An engine nacelle is divided by a flat upright wall, and on the wall's inboard side a 1.2 mm cowl needs support 5,480 mm aft of the nose, between supports at x = 4,990 and 6,020. There the cowl's outside is half of a squarish oval, |a/530|^3.2 + |b/412|^3.2 = 1, with a measured from the wall and b from the nacelle's mid height, and a tilt actuator with its two carrying beams passes through the middle. A 50 mm thick rib that holds the engine passes too, flat against the wall, from b = 70 to 151. Suction of about 5 kPa in flight loads the edge with some 2.6 N/mm, the bay is cool but damp, and each aircraft has two nacelles, so 24 are needed a year.

The cowl only needs its shape held, and the middle has to stay free for the actuator, and the wall's face for the rib. That makes the part a half ring, open toward the wall.

I cut it flat by laser from 3 mm 6061-T6. The ring is about 47 mm wide. Taking the whole 824 mm height as one straight side held at both corners, the bending moment is 2.6 × 824² / 12 = 147 N m. On a section of 3 × 47 mm that is about 135 MPa, half of the alloy's yield.

The outer edge is cut square under a cowl that narrows aft, so it lies 0.15 mm under the cowl's inner face at the ring's aft side and 0.4 to 0.6 mm at its fore side. An adhesive fillet on each side fills this gap and holds the two together, so the ring needs no folded flange. Its two ends are cut straight and stop 0.15 mm from the wall. The suction pulls each end away from the wall with 2.6 × 824 / 2 = 1,070 N and along it, up or down, with about 2.6 × 530 / 2 = 690 N, together 1,270 N, and as drawn nothing holds them. They must be bonded to the wall with a 5 mm fillet of structural epoxy along both sides: on 2 × 5 × 47 mm that is 2.7 MPa, which it carries easily. The wall is only 1 mm of stainless steel and would bulge under the 1,070 N, so the half ring on its outboard side, whose ends stand opposite, must be bonded to it in the same way and pull back. The ring is the same above and below mid height, so one shape serves both nacelles.

CAD program (build123d, mm):

```python
"""Inboard frame. x runs outboard, with the wall at x = 295, y up from the nacelle's mid height, and z aft from 5,480 mm behind the nose."""

import math
from build123d import *

BOND = 0.15
SKIN = 1.2
FRAME_T = 3
WALL_U = 295
NACELLE = [(3975, 300, 430, 160), (4060, 380, 590, 275), (4200, 470, 735, 375), (4400, 530, 825, 448), (4750, 560, 855, 480), (4990, 560, 855, 474), (5480, 530, 850, 412), (6110, 430, 810, 295)]
NACELLE_N = 3.2
ENGINE_FRAME_X = 5480
RAIL_T = 20


def sin(a):
    return math.sin(math.radians(a))


def cos(a):
    return math.cos(math.radians(a))


def between(a, b, steps):
    return [a + (b - a) * k / steps for k in range(steps + 1)]


def faired(rows, x):
    """The columns of rows at x, on a smooth curve that never overshoots them."""
    k = max(0, min(len(rows) - 2, sum(r[0] <= x for r in rows) - 1))
    rate = lambda i, c: (rows[i + 1][c] - rows[i][c]) / (rows[i + 1][0] - rows[i][0])

    def slope(i, c):
        p, q = rate(max(i - 1, 0), c), rate(min(i, len(rows) - 2), c)
        return 2 * p * q / (p + q) if p * q > 0 else 0

    h = rows[k + 1][0] - rows[k][0]
    t = (x - rows[k][0]) / h
    return [(1 + 2 * t) * (1 - t) ** 2 * rows[k][c] + t * (1 - t) ** 2 * h * slope(k, c) + t * t * (3 - 2 * t) * rows[k + 1][c] + t * t * (t - 1) * h * slope(k + 1, c) for c in range(1, len(rows[0]))]


def solve(f, value, a, b):
    """Where f, which only rises or only falls from a to b, has this value."""
    rises = f(b) > f(a)
    for _ in range(36):
        a, b = ((a + b) / 2, b) if (f((a + b) / 2) < value) == rises else (a, (a + b) / 2)
    return (a + b) / 2


def corner(before, at, after):
    """Where a rounded corner's arc begins, passes and ends, and its turn in degrees, left positive."""
    a, p, b = (Vector(*q[:2]) for q in (before, at, after))
    into, out = (p - a).normalized(), (b - p).normalized()
    turn, r = math.atan2(into.cross(out).Z, into.dot(out)), at[2] if len(at) > 2 else 0
    reach = r * abs(math.tan(turn / 2))
    crown = p + (out - into).normalized() * r * (1 / math.cos(turn / 2) - 1) if reach else p
    return p - into * reach, crown, p + out * reach, math.degrees(turn)


def path(corners, closed=False):
    """Lines and arcs through corners."""
    count, ends = len(corners), [Vector(*corners[k][:2]) for k in (0, -1)]
    bends = [corner(corners[k - 1], corners[k], corners[(k + 1) % count]) for k in (range(count) if closed else range(1, count - 1))]
    here, edges = bends[-1][2] if closed else ends[0], []
    for start, crown, end, _ in bends:
        edges += [Edge.make_line(here, start)] if (start - here).length > 1e-4 else []
        edges += [Edge.make_three_point_arc(start, crown, end)] if (end - start).length > 1e-4 else []
        here = end
    return edges if closed else edges + [Edge.make_line(here, ends[1])]


def face_of(edges):
    face = Face(Wire(edges))
    return face if face.normal_at().Z > 0 else -face


def outline(corners):
    return face_of(path(corners, closed=True))


def between_edges(first, second):
    """The face between two runs of edges, each of which ends opposite the other's start."""
    return face_of([*first, Edge.make_line(first[-1] @ 1, second[0] @ 0), *second, Edge.make_line(second[-1] @ 1, first[0] @ 0)])


def box_corners(x0, y0, x1, y1, r=0):
    return [(x0, y0, r), (x1, y0, r), (x1, y1, r), (x0, y1, r)]


def oblong(x0, y0, x1, y1, r=0):
    return outline(box_corners(x0, y0, x1, y1, r))


def plate(shape, thickness, cuts=()):
    """A flat piece: a sketch less its cut-outs, from z = 0 up."""
    with BuildPart() as piece:
        with BuildSketch():
            add(shape)
            if cuts:
                add(list(cuts), mode=Mode.SUBTRACT)
        extrude(amount=thickness, dir=(0, 0, 1))
    return piece.part


def oval(half, high, fullness, angle):
    r = (abs(cos(angle)) ** fullness + abs(sin(angle)) ** fullness) ** (-1 / fullness)
    return half * r * cos(angle), high * r * sin(angle)


def inside(surface, depth):
    """The surface that lies depth under this one."""
    def under(x, u):
        (y, z), (y0, z0), (y1, z1), (ya, za), (yb, zb) = (surface(x + dx, u + du) for dx, du in ((0, 0), (0, -1e-3), (0, 1e-3), (-0.5, 0), (0.5, 0)))
        run = math.hypot(y1 - y0, z1 - z0)
        ny, nz = (z0 - z1) / run, (y1 - y0) / run
        step = depth * math.hypot(1, (yb - ya) * ny + (zb - za) * nz)
        return y + ny * step, z + nz * step
    return under if depth else surface


def curve(point, u0, u1, arcs):
    """A smooth run of edges along point(u)."""
    us, e = between(u0, u1, arcs), (u1 - u0) / arcs / 300
    knots = [(Vector(*point(u)), (Vector(*point(u + e)) - Vector(*point(u - e))) * 50) for u in us]
    return [Edge.make_bezier(a, a + da, b - db, b) for (a, da), (b, db) in zip(knots, knots[1:])]


def former(surface, x0, x1, depth, u0, u1, arcs):
    """The edge of a plate that stands between two stations, depth under a surface."""
    under = inside(surface, depth)
    middle, lean = (x0 + x1) / 2, (x1 - x0) / 2

    def point(u):
        (y, z), (ya, za), (yb, zb), (y0, z0), (y1, z1) = under(middle, u), under(x0, u), under(x1, u), under(middle, u - 1e-3), under(middle, u + 1e-3)
        run = math.hypot(y1 - y0, z1 - z0)
        ny, nz = (z0 - z1) / run, (y1 - y0) / run
        step = math.hypot(((yb - ya) * ny + (zb - za) * nz) / 2, lean / 100)
        return y + ny * step, z + nz * step
    return curve(point, u0, u1, arcs)


def nacelle(x, u):
    """The nacelle's outside at station x: y runs outboard, with the wall at WALL_U, and z up from mid height."""
    inboard, outboard, high = faired(NACELLE, x)
    y, z = oval(outboard if cos(u) > 0 else inboard, high, NACELLE_N, u)
    return WALL_U + y, z


def at_breadth(point, y, u0, u1):
    return solve(lambda u: point(u)[0], y, u0, u1)


def rail_slot(x):
    return oblong(nacelle(x, 0)[0] - 26, -RAIL_T / 2 - BOND, 1300, RAIL_T / 2 + BOND)


x = ENGINE_FRAME_X
u0 = 90
u1 = 270
edge = WALL_U - BOND
notch = False

def run(depth):
    point = lambda u: inside(nacelle, depth)(x, u)
    return at_breadth(point, edge, u0 - 40, u0 + 40), at_breadth(point, edge, u1 - 40, u1 + 40)
outer, inner = former(nacelle, x, x + FRAME_T, SKIN + BOND, *run(SKIN + 1), 24), curve(lambda u: inside(nacelle, 48)(x, u), *run(48)[::-1], 12)
shape = between_edges(outer, inner)
keep = oblong(edge, -600, 1300, 600) if u0 < 0 else oblong(-400, -600, edge, 600)

result = plate((shape & keep).face(), FRAME_T, [rail_slot(x)] if notch else [])
```
